A vacuum gripper lifts cartons by their top face. This plate holds the cups and leads the vacuum to them.

Datum: centre of the plate, x along the carton.
- 20 suction cups with G1/8 nipples, threads 7.5 mm long, in five columns 56 mm apart and four rows 42 mm apart, centred.
- A flat lid, glued on, closes the upper side. Vacuum of 0.6 bar enters through it at the centre, from a Ø12 port.
- Four M6 screws at (±42, ±42) pass through plate and lid into the vacuum generator above and carry the load.
- Four M4 screws at (±127.5, ±42) pass up through the plate into threads in the lid and close it.
- Load 245 N, spread over the cups.
- It must stay inside the carton's outline, 385 × 290 mm, and be light, since it counts against the payload.
- Dry hall, cardboard dust. 1,000 a year.

Hoses to 20 cups would be 20 things to snag, so the plate is its own manifold. Four channels run over the rows of cups and one crosses them under the port. Each is 12 mm wide, wider than the 9.73 mm cup thread, and 4 mm deep.

The thickness follows from that: 4 mm of channel plus 8 mm of metal for the 7.5 mm nipples gives 12 mm. The outline of 285 × 170 mm leaves 16 mm of sealing land outside the outer channels, and the screws stand between the rows, where 30 mm of land separates the channels.

6061-T6 keeps it light and takes the G1/8 threads. The blank is laser cut from plate, the channels are milled from one side, and the rest is drilled and tapped. Tumbling breaks the edges that a hand meets.

CAD program (CadQuery, mm):

```python
"""Cup plate, drawn upside down: the lid lies on z = 0, and z runs down toward the cups."""

import cadquery as cq

CLEAR = {3: 3.4, 4: 4.5, 5: 5.5, 6: 6.6, 8: 9, 10: 11, 12: 13.5, 16: 17.5}


class GENERATOR:
    screws = (84, 84)
    m = 6


class CUP_PLATE:
    l = 285
    w = 170
    t = 12
    corner = 4
    channel = 12
    channel_h = 4
    screws = (255, 84)
    m = 4


class CUPS:
    columns = 5
    rows = 4
    pitch = (56, 42)
    thread = 9.73  # G1/8


def grid_spots(across, along):
    return [(i * across / 2, j * along / 2) for i in (-1, 1) for j in (-1, 1)]


def cup_spots():
    return [((i - (CUPS.columns - 1) / 2) * CUPS.pitch[0], (j - (CUPS.rows - 1) / 2) * CUPS.pitch[1]) for i in range(CUPS.columns) for j in range(CUPS.rows)]


def vacuum_channels():
    """One channel over each row of cups, and one across them under the generator's port"""
    x, y = cup_spots()[-1]
    rows = [(0, row) for _, row in cup_spots()[:CUPS.rows]]
    across = cq.Workplane("XY").rect(CUP_PLATE.channel, 2 * y).extrude(CUP_PLATE.channel_h)
    return (
        cq.Workplane("XY")
        .pushPoints(rows)
        .slot2D(2 * x + CUP_PLATE.channel, CUP_PLATE.channel)
        .extrude(CUP_PLATE.channel_h)
        .union(across)
    )


p = CUP_PLATE
plate = (
    cq.Workplane("XY")
    .rect(p.l, p.w)
    .extrude(p.t)
    .edges("|Z")
    .fillet(p.corner)
    .cut(vacuum_channels())
)
for diameter, spots in ((CUPS.thread, cup_spots()), (CLEAR[GENERATOR.m], grid_spots(*GENERATOR.screws)), (CLEAR[p.m], grid_spots(*p.screws))):
    plate = plate.cut(cq.Workplane("XY").pushPoints(spots).circle(diameter / 2).extrude(p.t))

result = plate
```
